Two of these plates squeeze a laser chiller's Peltier modules between them. One design must serve both sides: 4,000 a year. Dimensions are mm from the plate's centre, x along the air flow, y along the row.

- Inner face: five modules 40 × 40 at 47 pitch in y, bringing up to (210 + 48 V × 10.4 A) / 2 = 355 W.
- Outer face: five fin packs, 120 in x and 37.9 in y, at the same pitch.
- Clamping: twelve M4 × 40 bolts join the plates, 20 apart, at x ±30, y ±23.5, ±70.5 and ±117.5. Disc springs under the heads, 3.3 high, load each to 840 N.
- M3 screws into the edges: inlet plate, x 60, y 0 and ±94; post or lead clip, x −60, y 6; sensors, both ends at x −42.

Room air at 10 to 35 °C blows over it.

Both sides take the same part because the rows of bolt holes alternate: clear 4.5 mm, then tapped M4. Turned over, each clear row meets a tapped one, so six bolts enter from either side and no nuts are needed.

The base is 6061-T6, which conducts well and holds threads. It is sawn from extruded flat, faced on the module side, drilled and tapped. At 120 × 248 mm it carries the five fin packs and leaves 4.2 mm of metal beyond the end bolt holes.

The thickness is 7.5 mm. An M4 thread of that length has about π × 4 × 7.5 / 2 = 47 mm² in shear, so 840 N gives 18 MPa. Each module's 2,016 N bends the plate between its bolts: (1,008 × 30 − 1,008 × 10) / (47 × 7.5² / 6) = 46 MPa, far below yield. The M3 holes in the edges keep 2.25 mm of metal on both sides.

The part in OpenSCAD (millimetres):

```openscad
// Heat sink base. Rows of holes are clear and tapped in turn, so that one base, turned over, mates with another.
// The origin is the centre of the module side: the modules lie on the face at z = 0, the fins on the other.

$fn = 96;

eps = 0.01;
M4_CLEAR = 4.5;
MID_Z = 156;
MODULE_PITCH = 47;
MODULE_ROWS = 5;
SINK_L = 120;
SINK_H = 248;
SINK_T = 7.5;
BOLT_X = 30;
EDGE_TAP = 10;
SENSOR_X = -42;
CORE_Z = MID_Z + 6;
MODULE_ZS = [for (k = [0 : MODULE_ROWS - 1]) (k - (MODULE_ROWS - 1) / 2) * MODULE_PITCH];
BOLT_ZS = [for (k = [0 : MODULE_ROWS]) (k - MODULE_ROWS / 2) * MODULE_PITCH];

// Every other row of bolt holes, from row first on
module bolt_holes(first, d) {
    for (k = [first : 2 : MODULE_ROWS], s = [-1, 1])
        translate([s * BOLT_X, BOLT_ZS[k], -eps])
            cylinder(d = d, h = SINK_T + 2 * eps);
}

// Tapped hole in an edge, running inwards at the given angle from +x
module edge_hole(x, y, angle) {
    translate([x, y, SINK_T / 2])
        rotate([0, 90, angle])
            translate([0, 0, -eps]) {
                cylinder(d = 3, h = EDGE_TAP + eps);
                cylinder(d = 2.5, h = EDGE_TAP + 2 + eps);
            }
}

module sink_edge_holes() {
    for (k = [0 : 2 : MODULE_ROWS - 1])
        edge_hole(SINK_L / 2, MODULE_ZS[k], 180);
    edge_hole(-SINK_L / 2, CORE_Z - MID_Z, 0);
    for (s = [-1, 1])
        edge_hole(SENSOR_X, s * SINK_H / 2, -s * 90);
}

difference() {
    translate([-SINK_L / 2, -SINK_H / 2, 0])
        cube([SINK_L, SINK_H, SINK_T]);
    bolt_holes(0, M4_CLEAR);
    bolt_holes(1, 4);
    sink_edge_holes();
}
```
